Design the side plate that carries the rollers inside a rubber track; one stands each side. Datum: drive axle centre, y rearward, z up; the inner face stands 66 mm from the track's middle.

- Drive bearing flange: 96 outside, spigot 66, two M5 screws at y ±40.
- Fixed 20 mm axles: y 14, 199, 384, 569, z -95. The one at y 14 is a stub on each plate: its 44 mm foot is bolted to the inner face, and the middle of its roller overhangs 19 mm from the plate's middle.
- Fixed 25 mm pins: y 124, 344, z 54.
- Moving 35 forward and 25 rearward together: a 25 mm pin at (564, 54) and a 20 mm axle at (754, -62). Their fork slides on the inner face.
- Tension nut: tab 16 × 24 at (607, -13). A ratchet must reach the screw head at y 496 to 564.

The track's inner face passes 42 from the pins, 55 from the lower axles and 88 from drive and idler centres. One axle may put 900 N on the plate. Pin sleeves press on a ring 25.6 to 28.8 with 19 kN. Mud and water. 400 yearly.

Everything here is a hole or slot in one plane, so I laser cut it from 4 mm plate. The pin sleeves decide the steel: 19 kN on a ring of 137 mm² is 139 MPa, which S355 takes with room for an overtightened bolt. An axle's 900 N on 20 × 4 mm is only 11 MPa. The stub at y 14 also bends the plate: 900 N × 19 mm is 17 N m, or 134 MPa even if a strip only 48 mm wide takes it all, which S355 bears too.

The outline is a band drawn 24 mm outside the centres of the pins and axles and 48 outside that of the drive axle, to match its flange. With the track tight, that stays about 10 mm or more inside it. Holes are 0.3 over their pins, so the axles slide in after cutting.

The moving pin and axle get slots with 60 mm of travel. The tension nut's tab sits in a rectangular slot, which stops it turning. The rear window, 221 × 88, clears the ratchet over the screw's whole travel; a second one lies ahead of it. The two flange holes are tapped M5. The edges are broken and the plate is powder coated, with threads, sliding faces and all clamped faces masked: under the pin sleeves' 139 MPa the coating would creep and the bolts go slack.

The model, in build123d:

```python
"""Roller cheek. Hangs on the three cross pins and the drive axle's flange, and carries the rollers; the idler fork slides in its two slots.
A ratchet reaches the tension screw through the rear window.
Drawn with y along X and z along Y, from an origin at ground level: the drive axle's centre, the brief's datum, lies at (101, 183)."""

from math import acos, atan2, cos, dist, sin, tau
from build123d import *

CARCASS = 16
TREAD = 17
WHEEL_BASE_Z = CARCASS + TREAD
DRIVE_Y, DRIVE_Z = 101, 183
PIN_Y, PIN_Z = (225, 445, 665), 237
NOSE_Y = 115
ROAD_PITCH = 185
ROAD_D = 110
ROAD_Y = tuple(NOSE_Y + k * ROAD_PITCH for k in (1, 2, 3))
ROAD_Z = WHEEL_BASE_Z + ROAD_D / 2
IDLER_Y = 855
IDLER_D = 176
IDLER_Z = WHEEL_BASE_Z + IDLER_D / 2
CHEEK = 4
CHEEK_EDGE = 24
SLACKEN, TIGHTEN = 35, 25  # idler travel; beyond a new track it takes up 50, or 2.3 %
TENSION_Z = 170
TENSION_NUT_Y = 700
TENSION_BAR = 16
TENSION_TAB = 24
CHEEK_WINDOWS = ((255, 425, 116, 220), (465, 686, 116, 204))  # y0, y1, z0, z1
LASER_PLAY = 0.3
WHEEL_BEARING = (20, 28.6, 47, 14)
CARRIER_BEARING = (25, 28.8, 37, 7)
FLANGE_D = 96
FLANGE_SPIGOT = (66, 6)
FLANGE_SCREWS = 80


def spread(centre, spacing):
    """The corners of a rectangle about a centre; a spacing of 0 gives a pair, or one."""
    return sorted({(centre[0] + a * spacing[0] / 2, centre[1] + b * spacing[1] / 2) for a in (-1, 1) for b in (-1, 1)})


def polar(r, angle, centre=(0, 0)):
    return (centre[0] + r * cos(angle), centre[1] + r * sin(angle))


def wraps(wheels):
    """For a band laid anticlockwise round wheels (y, z, r): the angles at which it meets and leaves each."""
    leave = [atan2(b[1] - a[1], b[0] - a[0]) - acos((a[2] - b[2]) / dist(a[:2], b[:2])) for a, b in zip(wheels, wheels[1:] + wheels[:1])]
    return [(leave[k - 1] % tau, leave[k - 1] % tau + (leave[k] - leave[k - 1]) % tau) for k in range(len(wheels))]


def band_face(wheels, grown):
    """All that lies inside a band round the wheels, each grown by so much."""
    angles = wraps(wheels)
    with BuildSketch() as face:
        with BuildLine():
            for k, (wheel, (meet, leave)) in enumerate(zip(wheels, angles)):
                r, following = wheel[2] + grown, wheels[(k + 1) % len(wheels)]
                ThreePointArc(*(polar(r, a, wheel) for a in (meet, (meet + leave) / 2, leave)))
                Line(polar(r, leave, wheel), polar(following[2] + grown, leave, following))
        make_face()
    return face.sketch


CHEEK_TAPS = spread((DRIVE_Y, DRIVE_Z), (FLANGE_SCREWS, 0))

travel, middle = SLACKEN + TIGHTEN, (TIGHTEN - SLACKEN) / 2
corners = [(NOSE_Y, ROAD_Z), (ROAD_Y[-1], ROAD_Z), (IDLER_Y + TIGHTEN, IDLER_Z), (PIN_Y[2] + TIGHTEN, PIN_Z), (PIN_Y[0], PIN_Z)]
with BuildPart() as cheek:
    with BuildSketch():
        add(band_face([(DRIVE_Y, DRIVE_Z, FLANGE_D / 2)] + [(y, z, CHEEK_EDGE) for y, z in corners], 0))
        for y0, y1, z0, z1 in CHEEK_WINDOWS:
            with Locations(((y0 + y1) / 2, (z0 + z1) / 2)):
                RectangleRounded(y1 - y0, z1 - z0, 20, mode=Mode.SUBTRACT)
        with Locations((TENSION_NUT_Y + TENSION_BAR / 2, TENSION_Z)):
            Rectangle(TENSION_BAR + 2 * LASER_PLAY, TENSION_TAB + 2 * LASER_PLAY, mode=Mode.SUBTRACT)
        with Locations((DRIVE_Y, DRIVE_Z)):
            Circle((FLANGE_SPIGOT[0] + LASER_PLAY) / 2, mode=Mode.SUBTRACT)
        with Locations(*CHEEK_TAPS):
            Circle(5 / 2, mode=Mode.SUBTRACT)
        with Locations(*[(y, ROAD_Z) for y in (NOSE_Y, *ROAD_Y)]):
            Circle((WHEEL_BEARING[0] + LASER_PLAY) / 2, mode=Mode.SUBTRACT)
        with Locations(*[(y, PIN_Z) for y in PIN_Y[:2]]):
            Circle((CARRIER_BEARING[0] + LASER_PLAY) / 2, mode=Mode.SUBTRACT)
        for y, z, d in ((PIN_Y[2], PIN_Z, CARRIER_BEARING[0]), (IDLER_Y, IDLER_Z, WHEEL_BEARING[0])):
            with Locations((y + middle, z)):
                SlotCenterToCenter(travel, d + LASER_PLAY, mode=Mode.SUBTRACT)
    extrude(amount=CHEEK)

result = cheek.part
```
